Camera rails hang side by side on a telescopic mast, and each slides up past its left neighbour by 1,520 mm at about 50 mm/s. A guide at the rail's foot must stop it swinging sideways and forwards. From the rail's seat, a pocket 14 mm wide with two M4 screws 28 mm apart coming through 4 mm of metal, the neighbour's T-slot begins 35.5 mm away. Its mouth is 8 mm wide through a 2 mm lip; behind that it is 14 mm wide and 3.5 mm deep. A rail weighs about 7 kg and is held at its head, so in a stop at 1 m/s² its foot pushes with less than 7 N. Six such rails stand in a row, each guided by its left neighbour down to a fixed one, so the first guide takes the push of all six: less than 42 N. It must run without grease in warehouse dust. We need 600 a year.

The load is tiny and grease is ruled out, so the guide is HDPE, which slides dry on aluminium. A mould would not pay at 600 a year; it is milled from plate.

It is a plain block, 50 mm long and 13.4 mm wide, standing 40.5 mm from its seat. One width serves both ends: it fits the rail's pocket and the wide part of the neighbour's slot, with 0.3 mm each side.

A cut from each flank, 3.2 mm wide, leaves a neck of 7.2 mm. The neck passes the 8 mm mouth, and the head beyond it hooks behind the lip. So the rail's foot is held in both directions, with about 0.6 mm at the lip and 0.5 mm at the slot's floor, enough for rails that do not hang quite true.

Two blind M4 threads, 15 mm deep, give the soft plastic a long grip on its screws.

The model, in CadQuery:

```python
"""Rail guide. Its head runs in the neighbour's T-slot and holds the rail's foot in both directions"""

import cadquery as cq

PITCH = 0.7
SIDES = (-1, 1)
RAIL_PITCH = 76
RAIL_W = 44
RAIL_SIDE = 18.5
SLOT_FLOOR, SLOT_LIP, SLOT_MOUTH = 16.5, 2, 8  # T-slot for the next rail's guide
GUIDE_LEN = 50
GUIDE_SCREWS = (-14, 14)


def tapped_hole(d, depth):
    """A blind thread has its core drilled three pitches deeper."""
    core, end = d - PITCH, depth + 3 * PITCH
    return (
        cq.Workplane("XZ")
        .polyline([
            (0, 0), (d / 2, 0), (d / 2, depth),
            (core / 2, depth), (core / 2, end), (0, end + 0.3 * core),
        ])
        .close()
        .revolve(360, (0, 0), (0, 1))
    )


GUIDE_W, GUIDE_NECK_W, GUIDE_NECK_LEN = 13.4, SLOT_MOUTH - 0.8, 3.175
GUIDE_NECK = RAIL_PITCH - RAIL_SIDE - (RAIL_W - SLOT_LIP) / 2
GUIDE_REACH = RAIL_PITCH - RAIL_SIDE - SLOT_FLOOR - 0.5

guide = cq.Workplane("XY").box(GUIDE_LEN, GUIDE_W, GUIDE_REACH, centered=(True, True, False))

grooves = (
    cq.Workplane("XY", origin=(0, 0, GUIDE_NECK))
    .pushPoints([(0, s * (GUIDE_NECK_W + GUIDE_W) / 2) for s in SIDES])
    .box(2 * GUIDE_LEN, GUIDE_W, GUIDE_NECK_LEN)
)
guide = guide.cut(grooves)

for x in GUIDE_SCREWS:
    guide = guide.cut(tapped_hole(4, 15).translate((x, 0, 0)))

result = guide
```
